On a drone's landing gear a crossbar ties two leaning legs together. Two shells clamp each end of the bar to its leg; design the one that the screws enter.

Datum: where the leg's and the bar's axes cross. The shells meet in the plane of both axes.

- Leg: 25 mm tube, leaning 11° from square to the bar, its top toward the bar's side.
- Bar: 22 x 1.5 mm tube, level. Its end stops 18 mm from the datum, and an M4 bolt crosses it at 46 mm, square to the joint plane.
- Opposite shell: pilot holes for 3.5 mm tapping screws, 16 long, at 25 mm along the bar and 17.5 up, and at 21 along and 17.5 down.
- Pull in the bar on a hard landing: about 400 N.
- Mud, water and farm chemicals; 4,800 a year.

The shell must grip two tubes at an odd angle, which suits a moulding: one core forms both tube seats and all screw holes. Glass-filled nylon gives the stiffness to clamp.

The wall is 3.2 mm round the leg and 3 to 3.6 mm round the bar. A flat web fills the corners between them, so the joint resists racking. The shell stops 0.3 mm short of the joint plane, so the screws close it on the tubes and not on the other shell.

The bar's seat ends in a step at 17 mm, 1 mm beyond the tube's end. At the bar the pull doesn't rely on friction: the M4 bolt pins it, with 400 N / (2 x 4 x 1.5 mm²) = 33 MPa in the tube's walls. At the leg it does in part: 400 N x sin 11° = 76 N runs along the tube. The other 393 N presses the leg into its seat, which at a friction of 0.2 holds 79 N, and the screws' clamping adds to that. The bolt's boss stands 14.6 mm from the joint plane, clear of the tube. The tapping screws seat at 7 mm, which leaves 8.7 mm of each in the other shell.

CAD program (build123d, mm):

```python
"""Tee half. One of two shells that clamp a crossbar to a leg; two screws pass this one and bite in the other, and a bolt pins the bar."""

from math import cos, radians, sin, tan
from build123d import *

X, Y, Z = Vector(1, 0, 0), Vector(0, 1, 0), Vector(0, 0, 1)
CLEAR = {3: 3.4, 4: 4.5, 5: 5.5, 6: 6.6, 8: 8.4}
SKID_D = 25
LEG_LEAN = 11
CROSSBAR_D = 22
CROSSBAR_SHORT = 18
TEE_SCREWS, TEE_BOLT_X, TEE_BOLT_SEAT = [(-25, 17.5), (-21, -17.5)], -46, 14.6


def outline(points, plane=Plane.XY):
    """A polygon on a plane; a third number rounds that corner."""
    area = sum(a[0] * b[1] - a[1] * b[0] for a, b in zip(points, [*points[1:], points[0]]))
    with BuildSketch(plane) as sketch:
        Polygon(*[p[:2] for p in (points if area > 0 else points[::-1])], align=None)
        for x, y, radius in (p for p in points if len(p) > 2):
            fillet(sketch.vertices().sort_by_distance((x, y, 0))[0], radius)
    return sketch.sketch


def drafted(sketch, height, angle, mode=Mode.ADD):
    """Extrudes a sketch, narrowing by the draft angle; a negative height goes against its normal."""
    for face in sketch.faces():
        plane = Plane(face.center(), z_dir=face.normal_at())
        solid = Solid.extrude_taper(face.transform_shape(plane.forward_transform), Z * abs(height), angle)
        add(plane * (solid if height > 0 else solid.mirror(Plane.XY)), mode=mode)


def post(at, way, d, length, draft=0.0, mode=Mode.ADD):
    """A round boss or hole from a point along a direction, narrowing by the draft angle."""
    plane = Plane(at, z_dir=way)
    add(Solid.make_cone(d / 2, d / 2 - length * tan(radians(draft)), length, plane) if draft else Solid.make_cylinder(d / 2, length, plane), mode=mode)


def spun(profile, plane):
    """A solid of corners (radius, height) about a plane's normal."""
    return plane * Solid.revolve(outline(profile, Plane.XZ).face(), 360, Axis.Z)


TEE_GAP = 0.3
TEE_BOSS = (7, 11)
TEE_LEG = Plane((0, 0, 0), x_dir=Y, z_dir=(-sin(radians(LEG_LEAN)), 0, cos(radians(LEG_LEAN))))
TEE_BAR = Plane((0, 0, 0), x_dir=Y, z_dir=-X)


def tee_rooms(side):
    """The seats of leg and crossbar, and the screw holes."""
    with BuildPart() as holes:
        for x, z in TEE_SCREWS:
            post((x, 0, z), side * Y, 4 if side > 0 else 3, TEE_BOSS[side < 0], 0.5)
        post((TEE_BOLT_X, 0, 0), side * Y, CLEAR[4] + 0.3, TEE_BOLT_SEAT, 0.5)
    return [spun([(0, -41), (SKID_D / 2, -40), (SKID_D / 2, 40), (0, 41)], TEE_LEG),
            spun([(0, 0), (CROSSBAR_D / 2 - 1.2, 0), (CROSSBAR_D / 2 - 1.2, CROSSBAR_SHORT - 1.2), (CROSSBAR_D / 2, CROSSBAR_SHORT - 1), (CROSSBAR_D / 2, 70), (0, 71)], TEE_BAR), holes.part]


side = 1

with BuildPart() as tee:
    add(spun([(0, -33), (SKID_D / 2 + 3.2, -30), (SKID_D / 2 + 3.2, 30), (0, 33)], TEE_LEG))
    add(spun([(0, 0), (CROSSBAR_D / 2 + 3.8, 0), (CROSSBAR_D / 2 + 3, 60), (0, 60.4)], TEE_BAR))
    drafted(outline([(-17, 29), (-58, 12), (-58, -12), (-7, -30)], Plane.XZ), -side * 3.6, 3)
    for x, z in TEE_SCREWS:
        post((x, 0, z), side * Y, 9, TEE_BOSS[side < 0], 2)
    post((TEE_BOLT_X, 0, 0), side * Y, 10.5, TEE_BOLT_SEAT, 2)
    split(bisect_by=Plane((0, side * TEE_GAP, 0), z_dir=side * Y), keep=Keep.TOP)
    for room in tee_rooms(side):
        add(room, mode=Mode.SUBTRACT)

result = tee.part
```
